In the swivel and tilt joints of a surgical lamp, a small part rubs on a hardly moving steel journal, 20 mm across, so that the lamp stays where it is left. It sits in a cross hole that is 8.5 mm wide near the journal and threaded M10 further out. A set screw presses it through a stack of disc springs, 8 mm outside and 3.2 mm bore, which is 2.3 to 3.3 mm high as set. The force is up to 540 N. The joint runs dry, and the journal must not be scored, because it can't be changed on site. With four in each light, 2,000 are used a year.

The part that wears should be the cheap one, so the pad is brass, softer than the steel journal and able to rub on it without grease. It is turned and parted from bright bar, with no second operation.

The body is 8.4 mm across, which slides in the 8.5 mm hole without tipping, and 3.5 mm high. Its face is left flat: it touches the journal along a line at first and beds in, and the screw is then reset. A shaped face would have to be kept from turning in its hole.

A stem 3.1 mm across keeps the lower disc springs central. The upper ones lie beyond its end and have only the threaded hole round them, with 0.25 mm of play a side at the crests. The stem is 1.6 mm long, so even over the lowest stack it stays 0.7 mm clear of the set screw, and all the force goes through the springs.

CAD program (OpenSCAD, mm):

```openscad
// Brake pad.

$fn = 96;

// by brake screw: diameter, height; a pad slides in the untapped end of its hole
pad_8 = [6.65, 2.5];
pad_10 = [8.4, 3.5];
pad_stem = [3.1, 1.6];

// Its stem centres the lower disc springs.
module make_pad(d, height, stem_d, stem_l) {
    cylinder(d = d, h = height);
    cylinder(d = stem_d, h = height + stem_l);
}

make_pad(pad_10[0], pad_10[1], pad_stem[0], pad_stem[1]);
```
